- Drives the output gear of a micro servo; 7:23 reduction both before and after it.
- Datum: underside of the gear, on its axis, mm.
- Axle: fixed 1 mm hardened pin. Another gear ends at -0.1 below; the pin's upper seat is at 6.9.
- Input pinion: 7 teeth, module 0.4, shift +0.6, tip radius 1.97, height -0.3 to 2.3.
- Output wheel: 23 teeth, module 0.4, shift -0.3, tip radius 4.85, height 2.4 to 6.6. Both mates on one axis, 6.0 away.
- Case walls 5.2 from the axis on two sides; above 3.5 only a bore of 4.2 diameter is free, open toward the output.
- 50 mN m with the output stalled; about 330 rpm in motion, reversing often.
- Greased, dry surroundings, 0 to 50 °C.
- 500,000 a year.

With the output stalled, the small teeth carry 50 / 1.4 = 36 N, so length is what they need. The pinion rises to 6.8 mm and meets the output wheel over its whole 4.2 mm face. At a tip diameter of 3.82 mm it clears the 4.2 mm bore round it by nearly 0.2 mm.

The wheel is 2.1 mm thick: it fills the height between its driver's ends and stays 0.3 mm below the output wheel. Its 9.6 mm diameter leaves 0.4 mm to the case walls.

Acetal is strong enough for the tooth roots, slides well on the steel pin and hardly swells. The 1.05 mm bore runs the full height, which spreads the load along the pin and keeps the gear upright. About 0.5 mm of rim remains under the pinion's roots. Wheel and pinion are moulded together, with a ring recess under the wheel for the gates' marks.

The part in build123d (millimetres):

```python
"""Third gear."""

import math
from build123d import *

STAGES = [
    (0.2, 9, 47, 0.75, 1.21, 4.82, 0.8),
    (0.25, 9, 39, 0.8, 1.52, 5, 1.2),
    (0.4, 7, 23, 0.6, 1.97, 4.8, 2.1),
    (0.4, 7, 23, 0.3, 1.91, 4.85, 4.2),
]
MODULE, PINION, WHEEL, SHIFT, PINION_TIP, WHEEL_TIP, FACE = zip(*STAGES)
CENTRES = [m * (p + w) / 2 for m, p, w in zip(MODULE, PINION, WHEEL)]
PRESSURE_ANGLE = 20
BACKLASH = 0.04  # off the wheels' teeth
SET_BACK = (0.05, 0, 0, 0)  # of the wheels' teeth, tip to root: the first stage is nylon, which swells, and its pinion grows on the shaft
PINION_ROOT = (0.2, 0.2, 1.1)  # tip clearance and height of the rounding, in modules, and its fullness
WHEEL_ROOT = (0.2, 0.8, 0.47)
GEAR_3_Z = 18.4
GEAR_3_TOP = 25.2
RUNNING = 0.05  # on the diameter
WEB = (3, 7, 0.2)  # recess under each wheel, which holds the gates' marks: inner and outer diameter, depth
LEAD_IN = 0.3
PIN_D = 1
UP = (Align.CENTER, Align.CENTER, Align.MIN)


def polar(radius, degrees):
    return radius * math.cos(math.radians(degrees)), radius * math.sin(math.radians(degrees))


def involute_teeth(stage, count, shift, thinning, tip_r, mate_tip_r, root, first):
    """Outline of a spur gear, its first tooth at the angle given. The gaps narrow to round roots, so the teeth stand on broad feet."""
    module, pressure = MODULE[stage], math.radians(PRESSURE_ANGLE)
    clearance, root_height, fullness = root
    base_r = module * count / 2 * math.cos(pressure)
    root_r = CENTRES[stage] - mate_tip_r - clearance * module
    foot_r = max(base_r, root_r + root_height * module)
    half_base = (math.pi / 2 + 2 * shift * math.tan(pressure) - thinning / module) / count + math.tan(pressure) - pressure
    flank = []
    for share in (0, 0.15, 0.4, 0.7, 1):
        radius = foot_r + share * (tip_r - foot_r)
        roll = math.acos(min(1, base_r / radius))
        flank.append((radius, math.degrees(half_base - math.tan(roll) + roll)))
    pitch, foot, tip = 360 / count, flank[0][1], flank[-1][1]
    gap = pitch / 2 - foot
    pull_r = (4 * root_r - polar(foot_r, gap)[0]) / (3 * polar(1, fullness * gap)[0])
    with BuildLine(mode=Mode.PRIVATE) as tooth:
        Spline(*[polar(r, -a) for r, a in flank])
        ThreePointArc(polar(tip_r, -tip), (tip_r, 0), polar(tip_r, tip))
        Spline(*[polar(r, a) for r, a in reversed(flank)])
        Bezier(polar(foot_r, foot), *[polar(pull_r, pitch / 2 + side * fullness * gap) for side in (-1, 1)], polar(foot_r, pitch - foot))
    with BuildSketch(mode=Mode.PRIVATE) as teeth:
        add(Face(Wire([edge.rotate(Axis.Z, first + k * pitch) for k in range(count) for edge in tooth.edges()])))
    return teeth.sketch


def pinion_teeth(stage, toward):
    """A stage's pinion, with a tooth toward its wheel."""
    return involute_teeth(stage, PINION[stage], SHIFT[stage], 0, PINION_TIP[stage], WHEEL_TIP[stage], PINION_ROOT, toward)


def wheel_teeth(stage, toward):
    """A stage's wheel, with a gap toward its pinion."""
    back = SET_BACK[stage]
    shift = -SHIFT[stage] - back / MODULE[stage]
    return involute_teeth(stage, WHEEL[stage], shift, BACKLASH, WHEEL_TIP[stage] - back, PINION_TIP[stage] + back, WHEEL_ROOT, toward + 180 / WHEEL[stage])


stage = 2
height = GEAR_3_TOP - GEAR_3_Z
axle = PIN_D
wheel_toward = 0
pinion_toward = 0

bore = axle + RUNNING
with BuildPart() as gear:
    extrude(wheel_teeth(stage, wheel_toward), FACE[stage])
    extrude(pinion_teeth(stage + 1, pinion_toward), height)
    with BuildSketch(Plane.XZ):
        with Locations(((WEB[0] + WEB[1]) / 4, 0)):
            Trapezoid((WEB[1] - WEB[0]) / 2, WEB[2], 30, align=(Align.CENTER, Align.MIN))
    revolve(axis=Axis.Z, mode=Mode.SUBTRACT)
    Hole(bore / 2)
    Cone((bore + LEAD_IN) / 2, bore / 2, LEAD_IN, align=UP, mode=Mode.SUBTRACT)

result = gear.part
```
